Above the jets of our diffusion pump the barrel's wall must stay cold, so that stray oil vapour condenses before it reaches the inlet. This length of water coil cools that zone and takes in the water for the whole barrel.

The barrel is 184 mm in outside radius. Heights are from the underside of the inlet flange, whose rim is at a radius of 225 mm. The coil starts on the wall at 74 degrees, 92 mm below the flange, and a coupling centred at 60 degrees joins it to an 8 x 0.8 mm tube. It climbs anticlockwise and leaves the wall at 280 degrees, 10.5 mm below the flange. A compression tee with a body 18 mm across feeds it there. The tee's body must stand outside the flange's rim, near 300 degrees, where a hose and spanners can reach it.

About 7 L/min flows at 4 bar. Number needed: 120 a year.

The tube continues the 8 x 0.8 mm size it is coupled to, so the bore does not change. It is copper, for heat flow and easy bending, and is brazed to the barrel; a winding radius of 188.1 mm leaves 0.1 mm for the braze. About 3.6 turns at a pitch of 22.8 mm cover the given height and use 4.3 m of tube.

A straight upper lead of the same length would end at a radius of 205 mm, 20 mm inside the rim, with the tee's body only 1.5 mm under the flange. So the lead runs 20 mm straight, turns outward by 40 degrees and goes on for 38 mm. The tube then ends at 231 mm, and the tee's body stands clear of the rim. The last straight lets the tee's nut and olive slide back.

The lower end runs off the wall in a 34 mm straight, which gives the coupling round it room.

The part in build123d (millimetres):

```python
"""Upper coil.

The origin is on the barrel's axis, 92 mm below the underside of the inlet flange; z points up, and +x is at 74 degrees.
"""

from math import acos, cos, degrees, radians, sin
from build123d import *

BRAZE_GAP = 0.1
BARREL_R = 184
RISER_X = 266
RISER_D = 88.9
COIL_D = 8
COIL_T = 0.8
COIL_PITCH = 22.8
COIL_ANGLE = 280
COIL_JOINT = 60
COIL_R = BARREL_R + BRAZE_GAP + COIL_D / 2
FORE_R = RISER_D / 2 + BRAZE_GAP + COIL_D / 2
UPPER_LEAD = (20, 32, 40, 38)
LINK_ANGLE = degrees(acos((COIL_R + FORE_R) / RISER_X))  # shapes only the barrel's lowest coil, not this one
SPLAY = 14  # the ends leave the wall this far before a joint, to give its coupling room
COIL_WINDS = [[(540 - LINK_ANGLE, 10), (900 + COIL_JOINT - SPLAY, COIL_PITCH)], [(1440 - 2 * SPLAY, COIL_PITCH)],
              [(1080 + COIL_ANGLE - COIL_JOINT - SPLAY, COIL_PITCH)]]
COIL_TAIL = 34
UP = (Align.CENTER, Align.CENTER, Align.MIN)


def polar(r, angle, z=0):
    return Vector(r * cos(radians(angle)), r * sin(radians(angle)), z)


def around(r, angle, z):
    """A place on a circle, with its x pointing outward."""
    return Rot(0, 0, angle) * Pos(r, 0, z)


def on_wall(r, angle, z):
    """A place on a round wall, with its z pointing outward and its y up."""
    return Plane(polar(r, angle, z), x_dir=polar(1, angle + 90), z_dir=polar(1, angle)).location


def annulus(d, bore, h):
    with BuildPart() as part:
        Cylinder(d / 2, h, align=UP)
        Hole(bore / 2)
    return part.part


def tube(path, d, wall):
    with BuildPart() as part:
        with BuildSketch(Plane(path @ 0, z_dir=path % 0)):
            Circle(d / 2)
            Circle(d / 2 - wall, mode=Mode.SUBTRACT)
        sweep(path=path)
    return part.part


def winding(radius, turn, pitch):
    """Coil tube rising anticlockwise from +x, a quarter turn or less at a time."""
    steps = int(turn // 90) + 1
    rise = pitch * turn / 360 / steps
    with BuildPart() as arc:
        with BuildLine():
            Helix(pitch, rise, radius)
        with BuildSketch(Plane.XZ), Locations((radius, 0)):
            Circle(COIL_D / 2)
            Circle(COIL_D / 2 - COIL_T, mode=Mode.SUBTRACT)
        sweep(is_frenet=True)
    return [around(0, k * turn / steps, k * rise) * arc.part for k in range(steps)]


def lead_path(straight, radius, bend, length):
    with BuildLine() as path:
        Line((0, 0), (0, straight))
        arc = JernArc((0, straight), (0, 1), radius, -bend)
        PolarLine(arc @ 1, length, 90 - bend)
    return path.wire()


radius = COIL_R
winds = COIL_WINDS[2]
tail = COIL_TAIL
lead = lead_path(*UPPER_LEAD)

angle = z = 0
with BuildPart() as part:
    with Locations(on_wall(0, 270, 0) * Pos(radius, 0)):
        add(annulus(COIL_D, COIL_D - 2 * COIL_T, tail))
    for turn, pitch in winds:
        with Locations(around(0, angle, z)):
            add(winding(radius, turn, pitch))
        angle, z = angle + turn, z + turn * pitch / 360
    with Locations(around(radius, angle, z)):
        add(tube(lead, COIL_D, COIL_T))

result = part.part
```
